This part separates a pump's wet rotor from its dry stator. Heights are from the floor of a 36 mm square pocket with 6.2 mm corners.

- Floor: 30 mm bore; round it a 34.2 mm gland, 1.2 deep, for an O-ring; four M2 threads, 27.5 mm square.
- Dry: stator 26 x 7, bore 15.4, top at 0, coils 1.3 proud at both ends, 2.1 mm key notch at +x. Board at +7.2, two 2.2 x 6.5 screws at (7, -14) and (-7, 14).
- Wet: 12 mm magnet, rotor top at +0.8; impeller's upper face at -11. Fixed 2 x 22 ceramic shaft from -16.5, flat at its upper end.
- Volute: rim bore 27.42, from -8.3 to -10.5, split by a 5 mm outlet that runs toward -x at y = +9.5, to be keyed.

Coolant is at 60 °C, 2.25 bar at test. Make 5,000 a year.

The wall between magnet and stator must be thin, tight and non-magnetic, so I mould the part in PPS-GF40 with the shaft as an insert. The plastic grips the shaft over 4.3 mm, and its flat stops it turning.

Magnet and stator leave 1.7 mm a side. The can's 13.2 mm bore gives the magnet 0.6, the wall takes 0.9, and 0.2 is left for epoxy. At test the wall sees 0.225 x 6.6 / 0.9 = 1.7 MPa.

Round the can lies a cup, 26.2 mm wide. The stator rests on a ledge at -7, keyed by a rib, with its lower coils free of the floor.

A 35.4 mm square flange, 2 mm thick, presses the O-ring and takes the screws. Below it a 27.5 mm spigot holds the volute's rim, with a 4.8 mm lug in its split, and ends 0.8 above the impeller. Two posts carry the board.

CAD program (OpenSCAD, mm):

```openscad
// Holder. The wall between the wet rotor and the dry stator, moulded round the shaft's flat.

$fn = 96;
eps = 0.01;

BREAK = 0.3;
M2_CLEAR = 2.4;
POCKET = 36;
POCKET_R = 6.2;
PUMP_BORE = 30;
DELIVERY_Y = 9.5;
HOLDER_HOLES = 27.5;
DRAFT = 1;
// the stator is bedded in epoxy, which also carries its heat to the coolant
PUMP_FIT = 0.25;
PUMP_WALL = 1.5;
GLUE_GAP = 0.2;
HOLDER_PLAY = 0.3;
HOLDER_T = 2;
HOLDER_DEPTH = 10.2;
SPIGOT_D = 27.5;
SPIGOT_L = 2.2;
KEY_PLAY = 0.1;
CAN_D = 13.2;
CAN_WALL = 0.9;
CAN_TOP = 4;
SEAT_D = 5;
SEAT_TOP = 6.5;
END_STOP = 1.2;
STATOR_D = 26;
STATOR_H = 7;
STATOR_LEDGE = 0.6;
HOLDER_LEAN = 0.12;  // the lean is the draft over the depth of the cup
STATOR_KEY = 2;  // a rib in the holder and a notch in the yoke set the pins under their holes
SHAFT_D = 2;
SHAFT_L = 22;
SHAFT_Z = -16.5;
SHAFT_FLAT = 0.7;
SHAFT_FLAT_L = 3;
OUTLET_W = 5;
BOARD_Z = 7.2;
BOARD_T = 1;
POSTS = [[7, -14], [-7, 14]];
POST_D = 4.4;
TAPPING_PILOT = 1.87;
BOARD_SCREW_L = 6.5;

rim = (PUMP_BORE - PUMP_FIT) / 2;
can = CAN_D / 2;
seat = (STATOR_D + GLUE_GAP) / 2;
ledge = STATOR_D / 2 - STATOR_LEDGE;
floor = PUMP_WALL - HOLDER_DEPTH;
roof = CAN_TOP - PUMP_WALL;
lean = HOLDER_LEAN;
spigot = SPIGOT_D / 2;
shoulder = SPIGOT_L - HOLDER_DEPTH;
post_h = BOARD_Z - HOLDER_T;

module shaft() {
    translate([0, 0, SHAFT_Z])
        difference() {
            cylinder(d = SHAFT_D, h = SHAFT_L);
            translate([SHAFT_FLAT, -SHAFT_D / 2 - eps, SHAFT_L - SHAFT_FLAT_L])
                cube([SHAFT_D, SHAFT_D + 2 * eps, SHAFT_FLAT_L + eps]);
        }
}

module plate() {
    corner = POCKET_R - HOLDER_PLAY;
    linear_extrude(HOLDER_T)
        difference() {
            offset(r = corner)
                square(POCKET - 2 * HOLDER_PLAY - 2 * corner, center = true);
            circle(d = STATOR_D + 1);
            for (x = [-1, 1], y = [-1, 1])
                translate([x, y] * HOLDER_HOLES / 2)
                    circle(d = M2_CLEAR);
        }
}

module cup() {
    rotate_extrude()
        polygon([
            [0, END_STOP], [SEAT_D / 2, END_STOP], [SEAT_D / 2, roof], [can - lean, roof],
            [can, -HOLDER_DEPTH], [spigot - BREAK, -HOLDER_DEPTH],
            [spigot, BREAK - HOLDER_DEPTH], [spigot, shoulder], [rim - lean, shoulder],
            [rim, 0], [rim, HOLDER_T],
            [seat + lean, HOLDER_T], [seat, -STATOR_H], [ledge, -STATOR_H], [ledge, floor],
            [can + CAN_WALL, floor], [can + CAN_WALL - lean, CAN_TOP], [SEAT_D / 2, CAN_TOP],
            [SEAT_D / 2, SEAT_TOP], [0, SEAT_TOP],
        ]);
}

module holder() {
    difference() {
        union() {
            plate();
            cup();
        }
        shaft();
    }
}

// A lug keys the pump body by its outlet, a rib the stator by its notch
module lug() {
    translate([0, 0, -HOLDER_DEPTH])
        linear_extrude(SPIGOT_L + eps)
            intersection() {
                difference() {
                    circle(r = rim - 2 * lean);
                    circle(r = seat);
                }
                translate([-PUMP_BORE / 2, DELIVERY_Y])
                    square([PUMP_BORE, OUTLET_W - 2 * KEY_PLAY], center = true);
            }
}

module rib() {
    size = [2 * STATOR_LEDGE - KEY_PLAY, STATOR_KEY];
    inset = STATOR_H * tan(DRAFT * 0.6);
    translate([ledge + STATOR_LEDGE, 0, -STATOR_H])
        linear_extrude(STATOR_H, scale = [1 - 2 * inset / size.x, 1 - 2 * inset / size.y])
            square(size, center = true);
}

module posts() {
    for (p = POSTS)
        translate([p.x, p.y, HOLDER_T])
            cylinder(r1 = POST_D / 2 + post_h * tan(DRAFT), r2 = POST_D / 2, h = post_h);
}

module pilots() {
    depth = BOARD_SCREW_L - BOARD_T + 0.6;
    for (p = POSTS)
        translate([p.x, p.y, BOARD_Z - depth])
            cylinder(d = TAPPING_PILOT, h = depth + eps);
}

difference() {
    union() {
        holder();
        lug();
        rib();
        posts();
    }
    pilots();
}
```
